Needed: the front support for a watch's pallet fork, 50,000 a year, that comes off by itself so that the fork can be lifted out. Positions are x, y from the balance's axis, in mm; heights are from the main plate's front face.

- It holds a ruby bearing, 1.2 mm across and 0.4 mm thick, at (-3.28, 2.20). The ruby's front face is at 0.3 mm, and the plate is open beneath it.
- Steady pins of 0.8 mm, 0.3 mm high, stand at (±2.75, 0). M1 threads are at (±2.51, -1.45), for screws with heads 1.5 mm wide and 0.3 mm high.
- The balance, 9 mm across, swings with its underside at 0.75 mm. In a knock its shock settings let it sink by up to 0.15 mm.
- The balance's roller, 2.6 mm across, must pass through when the balance is fitted.
- The escape wheel pushes the fork with less than 0.001 N.

Height decides this part. The screw heads have to pass under the balance, even when a knock brings it down to 0.6 mm. On a 0.3 mm sheet they would end at 0.6 mm too, and the balance's arms could touch them. So the sheet is 0.2 mm thick: the heads end at 0.5 mm and leave 0.25 mm of air, and 0.1 mm in a knock. The ruby is thicker than the sheet, so it stands 0.1 mm out in front, as the steady pins do, and 0.1 mm out behind, into the plate's opening.

The shape is a ring round the balance's axis, 6.9 mm outside and 4 mm inside, which gives the roller 0.7 mm all round. Three round lobes of 2 mm carry the ruby and the two screws. The ruby's lobe keeps at least 0.39 mm of metal round its hole, ample for so small a load.

Both pin holes are 0.82 mm and round, so the pins' spacing must be held closely; the screws have 1.1 mm holes and only clamp. Flat and without relief, it is stamped from brass in one tool, tumbled and nickel plated. The ruby is cemented in a 1.22 mm hole, with the sheet face down on a jig whose pocket, 0.1 mm deep, sets the ruby's height and keeps it square.

The model, in CadQuery:

```python
"""Pallet cock. x and y are from the watch's centre, with the balance's axis at (0, -9.6); z = 0 is the main plate's front face."""

import math
import cadquery as cq

O = cq.Vector(0, 0)


def polar(r, angle, about=O):
    a = math.radians(angle)
    return about + cq.Vector(r * math.cos(a), r * math.sin(a))


def heading(a, b):
    return math.degrees(math.atan2(b.y - a.y, b.x - a.x))


def meet(a, ra, b, rb, side):
    """The point ra from a and rb from b, to the left (1) or right (-1) of the way from a to b."""
    d = (b - a).Length
    return polar(ra, heading(a, b) + side * math.degrees(math.acos((ra**2 + d**2 - rb**2) / (2 * ra * d))), a)


def apart(a, b):
    """Centre distance of two gears."""
    return a[0] * ((a[1] + b[1]) / 2 + a[2] + b[2])


FINE_PLAY = 0.02
FOURTH = cq.Vector(-7.6, 0)
BALANCE = cq.Vector(0, -9.6)
FOURTH_WHEEL = (0.14, 72, -0.4)
ESCAPE_PINION = (0.14, 8, 0.4)
ESCAPE_TO_PALLET, PALLET_TO_BALANCE = 3.55, 3.95
ESCAPE = meet(FOURTH, apart(FOURTH_WHEEL, ESCAPE_PINION), BALANCE, ESCAPE_TO_PALLET + PALLET_TO_BALANCE, -1)
LINE = heading(ESCAPE, BALANCE)
PALLET = polar(ESCAPE_TO_PALLET, LINE, ESCAPE)
SMALL_JEWEL_D = 1.2
PALLET_COCK_T = 0.2  # keeps the screw heads 0.1 under the balance even in a knock
PALLET_COCK_SCREWS = [polar(2.9, a, BALANCE) for a in (210, 330)]
PALLET_COCK_PINS = [polar(2.75, a, BALANCE) for a in (180, 0)]
STEADY_D = 0.8
SCREW_HOLE = 1.1


def discs(places, d):
    return cq.Workplane("XY").pushPoints(places).circle(d / 2).extrude(PALLET_COCK_T)


result = (
    discs([BALANCE], 6.9)
    .union(discs([PALLET, *PALLET_COCK_SCREWS], 2))
    .cut(discs([BALANCE], 4))
    .cut(discs([PALLET], SMALL_JEWEL_D + FINE_PLAY))
    .cut(discs(PALLET_COCK_SCREWS, SCREW_HOLE))
    .cut(discs(PALLET_COCK_PINS, STEADY_D + FINE_PLAY))
)
```
